At each front corner of a wheeled therapy machine, an 8 mm steel lever swings a rubber foot down through about 32° to park it, and this part is the lever's pivot, turning with it in two plastic bushes that sit in 20 mm holes through opposite walls of a 50 mm square tube. Measured outward from the tube's middle, the bushes' flanges end at −26.5 and +26.3 mm and the lever fills 27 to 35 mm; the bores of bushes and lever will be cut to suit the pivot, which must keep everything from sliding off at both ends. The parked foot pushes up with as much as 500 N in the lever's plane, mopping water reaches the joint, and 600 are needed a year.

The pivot has to turn with its lever, carry 500 N just outside the tube and hold the stack together. Bright hexagon bar does the first without a key or a weld: lever and bushes get hexagonal bores, and the bushes turn in the round holes.

I take 14 mm across flats. Its corners measure 16.2 mm, which leaves nearly 2 mm of bush inside a 20 mm hole; the 17 mm size would leave almost none. Strength is ample. The load stands about 9 mm outside the bush's middle, so 4.4 N m bends the bar to some 16 MPa.

The bar is C45, sawn to 61.6 mm and chromed against mop water. It runs from −26.6 to +35 mm. The inner end stands 0.1 mm past the bush, so a washer screwed there tightens on the bar and leaves the bush free. The outer end is flush with the lever. Both ends are tapped M6, 13 mm deep.

The part in build123d (millimetres):

```python
"""Lock stub."""

from build123d import *

X = Vector(1, 0, 0)
Z = Vector(0, 0, 1)
UP = (Align.CENTER, Align.CENTER, Align.MIN)
PITCH = {3: 0.5, 4: 0.7, 5: 0.8, 6: 1, 8: 1.25, 10: 1.5, 12: 1.75}
LOCK_HEX = 14
LEVER_X = 27
LEVER_T = 8


def place(at, up=Z, along=None):
    """A location whose z axis is up and whose x axis is along."""
    return Plane(at, x_dir=along, z_dir=up).location


def hole(at, way, d, depth, **finish):
    return dict(at=tuple(at), along=tuple(way), d=d, depth=depth, **finish)


def tapped(at, way, size, depth, pitch=None):
    """A hole with a thread of that depth, drilled three pitches deeper."""
    step = pitch or PITCH[size]
    return hole(at, way, round((size - step) * 10 + 0.01) / 10, depth + 3 * step, tap=size, tap_depth=depth, **({"pitch": pitch} if pitch else {}))


def drill(holes):
    for h in holes:
        with Locations(place(h["at"], h["along"])):
            Cylinder(h.get("ream", h["d"]) / 2, h["depth"], align=UP, mode=Mode.SUBTRACT)
            if "tap" in h:
                Cylinder(h["tap"] / 2, h["tap_depth"], align=UP, mode=Mode.SUBTRACT)
            if "countersink" in h:
                Cone(h["countersink"] / 2, 0, h["countersink"] / 2, align=UP, mode=Mode.SUBTRACT)


def length_of(section, axis, start, end):
    return {"section": section, "axis": axis, "from": start, "to": end}


def saw(bar):
    """Adds a length of stock."""
    s, plane = bar["section"], {"X": Plane.YZ, "Y": Plane.ZX, "Z": Plane.XY}[bar["axis"]]
    with BuildSketch(plane.offset(bar["from"])) as section:
        if s["type"] == "box":
            RectangleRounded(s["w"], s["h"], s["r"])
            RectangleRounded(s["w"] - 2 * s["wall"], s["h"] - 2 * s["wall"], s["r"] - s["wall"], mode=Mode.SUBTRACT)
        elif s["type"] == "rect":
            Rectangle(s["w"], s["h"])
        elif s["type"] == "hex":
            RegularPolygon(s["af"] / 2, 6, major_radius=False)
        else:
            Circle(s["d"] / 2)
            if "wall" in s:
                Circle(s["d"] / 2 - s["wall"], mode=Mode.SUBTRACT)
    extrude(section.sketch, bar["to"] - bar["from"], dir=plane.z_dir)


LOCK_END = LEVER_X + LEVER_T
LOCK_STUB = length_of(dict(type="hex", af=LOCK_HEX), "X", -LEVER_X + 0.4, LOCK_END)


def end_holes(bar):
    return [tapped((bar["from"], 0, 0), X, 6, 13), tapped((bar["to"], 0, 0), -X, 6, 13)]


with BuildPart() as stub:
    saw(LOCK_STUB)
    drill(end_holes(LOCK_STUB))

result = stub.part
```
